The encoder board of a servo motor carries a magnetic turn sensor, and its aluminium cover lets outside magnetic fields through. A screen is needed inside that cover, 100,000 a year.

Measured from the inside of the cover's end wall, toward the motor:
- The cover's room is 47.9 mm across at the end wall and widens to 49.4 mm; its corner radius is 1 mm
- Board: 44 mm across, from 6.5 to 8.1 mm, with chips down to 9 mm and a plug socket up to 3.4 mm from the wall
- Seven wires enter from above through a port 11 mm wide, from 5.1 to 8.7 mm, centred 8 mm to one side of the axis. They are led in, with an 8 mm wide plug on their ends, once the screen is in the cover.
- The screen must be earthed to the cover and stay put under vibration, from −20 to 95 °C

Only a magnetic metal diverts a magnetic field, so this is mild steel: DC01, 0.5 mm thick, which draws well. It is blanked, drawn to a cup in one stroke, trimmed, notched and zinc plated.

- Outside it is 47.6 mm, which just enters the room's narrow end. Inside, 46.6 mm leaves 1.3 mm round the board.
- The skirt is 11 mm deep. It covers the board's edge and reaches 2 mm past the chips beneath.
- The floor's outer corner has a 2.5 mm radius. That suits the draw and clears the cover's 1 mm corner.
- A notch 12 mm wide faces the port, so the plug and its wires pass through. It is open at the skirt's edge and stops 2.6 mm from the floor, just short of the bend.

The flat floor gives a wide face for conductive adhesive, which holds the cup and earths it.

CAD program (build123d, mm):

```python
"""Encoder shield."""

from build123d import *

SHIELD_D, SHIELD_H, SHIELD_T, SHIELD_R, SHIELD_GAP_W, SHIELD_GAP_DEEP = 47.6, 11, 0.5, 2.5, 12, 8.4
PORT_X = -8


def half_section(*points):
    """Half of a round piece, from corners (radius, z) or (radius, z, fillet)."""
    with BuildSketch(Plane.XZ) as section:
        Polygon(*[p[:2] for p in points], align=None)
        for r, z, radius in (p for p in points if len(p) == 3):
            fillet(section.vertices().sort_by_distance((r, z, 0))[0], radius)
    return section.sketch


def shield_cup():
    """z = 0 is the outside of the cup's floor."""
    outside, inside = SHIELD_D / 2, SHIELD_D / 2 - SHIELD_T
    with BuildPart() as cup:
        revolve(half_section((0, 0), (outside, 0, SHIELD_R), (outside, -SHIELD_H), (inside, -SHIELD_H), (inside, -SHIELD_T, SHIELD_R - SHIELD_T), (0, -SHIELD_T)), Axis.Z)
    return cup.part


with BuildPart() as shield:
    add(shield_cup())
    with BuildSketch(Plane.XZ):  # the harness passes here
        with Locations((PORT_X, -SHIELD_H)):
            RectangleRounded(SHIELD_GAP_W, 2 * SHIELD_GAP_DEEP, 1.5)
    extrude(amount=-SHIELD_D, mode=Mode.SUBTRACT)

result = shield.part
```
